Design the block that holds two 9 g servos at a walking robot's right hip. Origin on the roll axis; x forward, y inboard, z up.

- Roll servo: shaft forward on the axis, ears resting at x = 0. Case y −16.7 to 6.1, z ±6.1, 15.9 deep; ear holes at y −19.2 and 8.6.
- Pitch servo: shaft inboard at x −16.7, z −12.2, ears resting at y = −0.7. Case x −22.8 to 0, 15.9 deep; rear ear hole at x −25.3.
- Leads, 3.6 mm wide, leave the case ends nearest the shafts, 11.9 mm behind the ears.
- Pelvis arm, 11 mm high, from x −27.8 back. It turns on a 4.5 × 10 mm steel sleeve on the roll axis, rear end at −32.4.
- Outer link, beyond y −26.15, on a like sleeve on the pitch axis, outer end at −32.15.

Each sleeve is clamped by an M3 × 14 screw. Torque: 0.10 N m roll, 0.05 pitch. Servos must be replaceable. Yearly need: 100.

The two cases touch, 12.2 mm between centres, so no wall fits between them. One joined pocket holds both, with 0.2 mm of play a side. Crush ribs above the upper case and below the lower one press the pair together. Roll torque then reaches the walls as about 0.10 N m / 9 mm = 11 N at the ribs, not through an ear screw.

The joined pocket also gives the way in: the roll servo enters low and is lifted, its lead rising in a 3 mm slot open downward; the pitch servo follows beneath, plug first. A lug behind takes its rear ear screw.

Both sleeves stand in drilled seats, with a brass M3 insert behind each, because a screw in bare plastic would not keep a sleeve tight. The rear wall is 7.9 mm thick to hold seat and insert; outboard, a 9.5 mm boss and the wall behind it do so.

PLA, printed on the front face with the pockets upright and some supports, suits a shape this hollow at 100 a year.

CAD program (FreeCAD, mm):

```python
"""Right hip housing. The roll servo goes in low from the front and is lifted, its lead clear of the walls; the pitch servo follows under it, plug first.

Crush ribs above and below press the two cases together, so the torque goes into the walls and not through an ear screw."""

import FreeCAD as App
import Part
from FreeCAD import Vector


def both(half):
    return (-half, half)


SERVO_L, SERVO_W = 22.8, 12.2
SERVO_NEAR = 6.1  # shaft to the end where the lead leaves
SERVO_FAR = SERVO_L - SERVO_NEAR
SERVO_DOWN = 15.9
EAR_PITCH = 27.8
EAR_NEAR = SERVO_NEAR + (EAR_PITCH - SERVO_L) / 2
EAR_FAR = EAR_PITCH - EAR_NEAR
LEAD_Z, LEAD_HALF = -11.9, 2.1  # where the flat lead leaves, and half the room that it takes
POCKET_PLAY = 0.2  # a side, round a servo
LEAD_IN = 0.4
GRIP = 0.04  # by which a pair of crush ribs, one above and one below, is tight on the two cases
RIB_R, RIB_RAMP = 0.6, 0.7  # crush ribs take up the play of the servos' pockets
EAR_PILOT = 1.7
PILOT_DEPTH = 8
POCKET_HALF = SERVO_W / 2 + POCKET_PLAY
POCKET_Y = (-SERVO_FAR - POCKET_PLAY, SERVO_NEAR + POCKET_PLAY)
RIBS_Y, PITCH_RIBS_Y = (-12.5, 2), (-12.5, -3.5)  # places of the ribs above the roll servo, and of those below the pitch servo
SLEEVE_L = 10
SLEEVE_SEAT_D = 4.6
INSERT_D = 4
END_PLAY = 0.15
STACK = SERVO_W  # the two servos of a block lie on one another
PITCH_SEAT = -0.7  # where the pitch servo's ears rest, from the roll axis
HIP_OUTER, HIP_INNER = -25, 11.2
HIP_FRAME_T, HIP_FRAME_TOP, HIP_FRAME_BOTTOM = 7.5, 8, -22
HIP_BOX_REAR, HIP_BOX_TOP, HIP_BOX_BOTTOM = -24, 9.6, -6.7
HIP_CHAMFER, HIP_STEP = 4, 0.4  # step: the box and the frame's lower half stand back from its outer face
HIP_CHAMFER_LOW = (3.5, 6.2)  # back, up
CRADLE_OUTER, CRADLE_BOTTOM = -22.5, -21
HIP_LUG_REAR, HIP_LUG_TOP, HIP_LUG_W = -28.2, -7.5, 8
HIP_LEAD_W = 3  # slot, open downward, into which the roll servo's lead rises
IDLER_FACE, IDLER_BOSS_D, IDLER_FLANGE_D, IDLER_FLANGE_H = -26, 9.5, 11.4, 1.5
REAR_SLEEVE_SEAT = 1.6
OUTER_LINK_Y = (-32, -28.7)
LINK_SLEEVE_Y = OUTER_LINK_Y[0] - END_PLAY + SLEEVE_L  # where a sleeve stands on its insert
X, Y, Z = Vector(1, 0, 0), Vector(0, 1, 0), Vector(0, 0, 1)


def block(xs, ys, zs):
    """A box between the given faces."""
    return Part.makeBox(xs[1] - xs[0], ys[1] - ys[0], zs[1] - zs[0], Vector(xs[0], ys[0], zs[0]))


def boss(at, way, d, length):
    return Part.makeCylinder(d / 2, length, at, way)


def bore(at, way, d, depth):
    """A hole with a lead-in at its mouth."""
    return boss(at, way, d, depth).fuse(Part.makeCone(d / 2 + LEAD_IN, d / 2, LEAD_IN, at, way))


def outline(points):
    return Part.makePolygon(points + points[:1])


def prism(points, way):
    return Part.Face(outline(points)).extrude(way)


def pocket_mouth(ys, zs):
    """The lead-in of a rectangular pocket that goes in from x = 0 toward -x."""
    wires = []
    for x, grow in ((0, LEAD_IN), (-LEAD_IN, 0)):
        y0, y1 = ys[0] - grow, ys[1] + grow
        z0, z1 = zs[0] - grow, zs[1] + grow
        wires.append(outline([Vector(x, y0, z0), Vector(x, y1, z0), Vector(x, y1, z1), Vector(x, y0, z1)]))
    return Part.makeLoft(wires, True, True)


def crush_rib(start, way, length, out, play):
    """A round rib along way, with a ramp at each end. It starts on the face that it grips; out points from there to the pocket's wall, play away."""
    foot = RIB_R - play - 0.1
    base = start + out * (RIB_R - GRIP / 2)
    ramp = Part.makeCone(foot, RIB_R, RIB_RAMP, base, way)
    middle = Part.makeCylinder(RIB_R, length - 2 * RIB_RAMP, base + way * RIB_RAMP, way)
    end = Part.makeCone(RIB_R, foot, RIB_RAMP, base + way * (length - RIB_RAMP), way)
    return ramp.multiFuse([middle, end])


def pivot_seat(at, way, seat, depth):
    """The seat of a pivot's sleeve, and behind it the hole of its insert."""
    return bore(at, way, SLEEVE_SEAT_D, seat).fuse(boss(at, way, INSERT_D, depth))


rear, top, bottom = HIP_BOX_REAR, HIP_BOX_TOP, HIP_BOX_BOTTOM
roll_floor, pitch_rear, pitch_z = -SERVO_DOWN - POCKET_PLAY, -SERVO_L - POCKET_PLAY, (-STACK - POCKET_HALF, -STACK + POCKET_HALF)
lug = (PITCH_SEAT - HIP_LUG_W, PITCH_SEAT)

frame = [(HIP_OUTER, bottom), (HIP_OUTER + HIP_STEP, bottom), (HIP_OUTER + HIP_STEP, HIP_FRAME_BOTTOM), (PITCH_SEAT, HIP_FRAME_BOTTOM), (PITCH_SEAT, bottom),
         (HIP_INNER, bottom), (HIP_INNER, HIP_FRAME_TOP - LEAD_IN), (HIP_INNER - LEAD_IN, HIP_FRAME_TOP),
         (HIP_OUTER + LEAD_IN, HIP_FRAME_TOP), (HIP_OUTER, HIP_FRAME_TOP - LEAD_IN)]
housing = prism([Vector(-HIP_FRAME_T, y, z) for y, z in frame], X * HIP_FRAME_T)
box = [(-HIP_FRAME_T, bottom), (-HIP_FRAME_T, top), (rear + HIP_CHAMFER, top), (rear, top - HIP_CHAMFER), (rear, bottom + HIP_CHAMFER_LOW[1]), (rear + HIP_CHAMFER_LOW[0], bottom)]
housing = housing.fuse(prism([Vector(x, HIP_INNER, z) for x, z in box], -Y * (HIP_INNER - HIP_OUTER - HIP_STEP)))

# Cradle of the pitch servo, with the idler boss outside and the lug for its rear ear
for part in (
    block((rear, -HIP_FRAME_T), (CRADLE_OUTER, PITCH_SEAT), (CRADLE_BOTTOM, bottom)),
    boss(Vector(-SERVO_FAR, CRADLE_OUTER, -STACK), -Y, IDLER_FLANGE_D, IDLER_FLANGE_H),
    boss(Vector(-SERVO_FAR, CRADLE_OUTER, -STACK), -Y, IDLER_BOSS_D, CRADLE_OUTER - IDLER_FACE),
    block((rear, roll_floor), (lug[0], HIP_INNER), (bottom, 0)),
    block((HIP_LUG_REAR, rear), lug, (CRADLE_BOTTOM, HIP_LUG_TOP)),
):
    housing = housing.fuse(part).removeSplitter()

# Pockets, top slot and the ways of the two leads
for pocket in (
    block((roll_floor, 0), POCKET_Y, both(POCKET_HALF)),
    pocket_mouth(POCKET_Y, both(POCKET_HALF)),
    block((roll_floor, -HIP_FRAME_T), POCKET_Y, (0, top)),
    block((pitch_rear, 0), (POCKET_Y[0], PITCH_SEAT), pitch_z),
    block((rear, 0), (PITCH_SEAT, HIP_INNER), pitch_z),
    block((rear, pitch_rear), (POCKET_Y[0], lug[0]), pitch_z),
    block([LEAD_Z + x for x in both(HIP_LEAD_W / 2)], (POCKET_Y[1], HIP_INNER), (bottom, LEAD_HALF)),
):
    housing = housing.cut(pocket).removeSplitter()
for y in (-EAR_FAR, EAR_NEAR):
    housing = housing.cut(boss(Vector(0, y, 0), -X, EAR_PILOT, PILOT_DEPTH))
housing = housing.cut(boss(Vector(-SERVO_FAR - EAR_NEAR, PITCH_SEAT, -STACK), -Y, EAR_PILOT, HIP_LUG_W))
for y in RIBS_Y:
    housing = housing.fuse(crush_rib(Vector(-HIP_FRAME_T + LEAD_IN, y, SERVO_W / 2), X, HIP_FRAME_T - 2 * LEAD_IN, Z, POCKET_PLAY))
for y in PITCH_RIBS_Y:
    housing = housing.fuse(crush_rib(Vector(-SERVO_L, y, -STACK - SERVO_W / 2), X, SERVO_L - LEAD_IN, -Z, POCKET_PLAY))
housing = housing.cut(pivot_seat(Vector(-SERVO_FAR, IDLER_FACE, -STACK), Y, LINK_SLEEVE_Y - IDLER_FACE, POCKET_Y[0] - IDLER_FACE))
housing = housing.cut(pivot_seat(Vector(rear, 0, 0), X, REAR_SLEEVE_SEAT, roll_floor - rear))

result = housing.removeSplitter()
Part.show(result)
```
